- Holds down the thrust bearing at the top of a vertical ball screw and carries a brake above it.
- Datum: screw axis and the housing's top face.
- The bearing's outer ring is 90 mm outside, 74 mm inside, and stands 0.1 mm proud of the housing.
- A lock nut, 62 mm across and 22 mm high, turns on top of the bearing.
- The housing has four M10 threads on a 116 mm circle, at 45° to the machine's axes.
- The brake is 148 mm across, sits flat, and takes three M6 screws on a 132 mm circle, one of them straight ahead. Its hub begins 2 mm above its base.
- A ledge on the column stands 58 mm behind the axis and 10 mm above the housing.
- Loads: 26 kN upward at worst, 46 Nm of brake torque.
- 100 a year, in an enclosed, greased space.

Three jobs meet in one plate: clamp the ring, clear the lock nut, and give the brake a flat seat. I cut it by laser from 25 mm S355 and grind both faces to 24.5 mm, so the brake sits square to the bearing.

The 76 mm bore leaves the ring a clamped rim 7 mm wide and clears the turning nut by 7 mm all round. The thickness leaves 2.5 mm above the nut. Because the bearing stands proud, the cap presses on it and not on the housing. Four M10 screws at about 24 kN each clamp with 96 kN, against 26 kN.

Their heads sink into 11 mm counterbores, as the brake covers them. The outline is 152 mm wide to support the brake, but it ends 57 mm behind the axis, 1 mm short of the column's ledge. The three M6 threads are blind, 15 mm deep.

CAD program (OpenSCAD, mm):

```openscad
// Bearing cap. Clamps the thrust bearing, houses the lock nut and carries the screw's brake.

$fn = 180;
eps = 0.01;

function polar(radius, angle) = [radius * cos(angle), radius * sin(angle)];
function ring(diameter, count, start = 0) =
    [for (k = [0 : count - 1]) polar(diameter / 2, start + 360 * k / count)];

PITCH = 1.0;       // M6, ISO 261 coarse
CLEARANCE = 11.0;  // M10, ISO 273 medium

WINDOW_CORNER = 8;
HOUSING_THROAT = 76;
HOUSING_CAP_SCREWS = ring(116, 4, 45);
CAP_REAR = 57;
CAP_HALF = 76;
CAP_T = 24.5;  // 25 mm plate, ground on both faces
CAP_SINK = [18, 11];  // diameter, depth
BRAKE_SCREWS = ring(132, 3);
BRAKE_THREAD = [6, 15];  // diameter, depth

// Cuts holes down from the top face.
module drilled(d, at, depth = CAP_T + eps) {
    for (point = at)
        translate([point[0], point[1], CAP_T - depth])
            cylinder(d = d, h = depth + eps);
}

// A blind thread's core runs three pitches on.
module tapped(thread, at, depth, pitch) {
    drilled(thread, at, depth);
    drilled(thread - pitch, at, depth + 3 * pitch);
}

module plate() {
    linear_extrude(CAP_T)
        difference() {
            offset(r = WINDOW_CORNER)
                translate([-CAP_REAR + WINDOW_CORNER, -CAP_HALF + WINDOW_CORNER])
                    square([CAP_HALF + CAP_REAR - 2 * WINDOW_CORNER,
                            2 * CAP_HALF - 2 * WINDOW_CORNER]);
            circle(d = HOUSING_THROAT);
        }
}

difference() {
    plate();
    drilled(CLEARANCE, HOUSING_CAP_SCREWS);
    tapped(BRAKE_THREAD[0], BRAKE_SCREWS, BRAKE_THREAD[1], PITCH);
    drilled(CAP_SINK[0], HOUSING_CAP_SCREWS, CAP_SINK[1]);
}
```
